Folding propeller blades swing on two pivots that stand up from a hub. This part closes the hub from above and ties the pivots' tops together.

- Datum: the rotor axis. Pivots at ±22 mm, 8 mm across, each with an M4 thread in its top.
- Four M3 screws on a 20 mm circle, at 45° to the line of the pivots, clamp part and hub to the motor.
- Pivots and hub column end at one level, and the part lies on them.
- Each blade root bears on a washer 16 mm across, just under the part.
- Peak lift is 40 N a blade, 240 mm outside its pivot. The blade's pull at 3,600 rpm is about 0.9 kN, half of it at the part.
- The blades must be free to fold past 90° either way.
- Outdoors. 800 a year.

The blade's pull is harmless: 450 N on the 62 mm² beside a pivot hole is 7 MPa. Lift is what bends the part. 40 N at 240 mm is 9.6 N m, and the blade root passes it on as a couple across its 16 mm washer, about 600 N up at the outer edge. That edge is 8 mm from the pivot screw, so the section there sees 4.8 N m.

In 3.42 mm aluminium plate this gives about 136 MPa, half the yield strength of 6061-T6. In 2.28 mm sheet it would be over 300 MPa, and the part would bend.

The outline wraps the load: a 32 mm round in the middle, 11 mm radii round the pivots and straight flanks between, 66 mm long in all. It holds two 4.5 mm and four 3.4 mm clearance holes, and an 8 mm hole in the middle. Everything is flat and cut through, so the laser makes it in one pass.

The model, in OpenSCAD:

```openscad
// Hub cap.

$fn = 96;

SLAB = 3.42;
// clearance holes
CLEAR_3 = 3.4;
CLEAR_4 = 4.5;
PROP_HOLES = 20;
MOTOR_PILOT = 8;
CAP_T = SLAB;
PIVOT_X = 22;
HUB_END = 11;
HUB_WIDE = 16;

eps = 0.01;

module circle_of(d, count = 4, start = 45) {
    for (k = [0 : count - 1])
        rotate(start + 360 * k / count)
            translate([d / 2, 0])
                children();
}

module at_pivots() {
    for (x = [PIVOT_X, -PIVOT_X])
        translate([x, 0])
            children();
}

module hub_outline() {
    hull() {
        circle(HUB_WIDE);
        at_pivots() circle(HUB_END);
    }
}

module cap() {
    difference() {
        linear_extrude(CAP_T) hub_outline();
        translate([0, 0, -eps])
            linear_extrude(CAP_T + 2 * eps) {
                circle(d = MOTOR_PILOT);
                circle_of(PROP_HOLES) circle(d = CLEAR_3);
                at_pivots() circle(d = CLEAR_4);
            }
    }
}

cap();
```
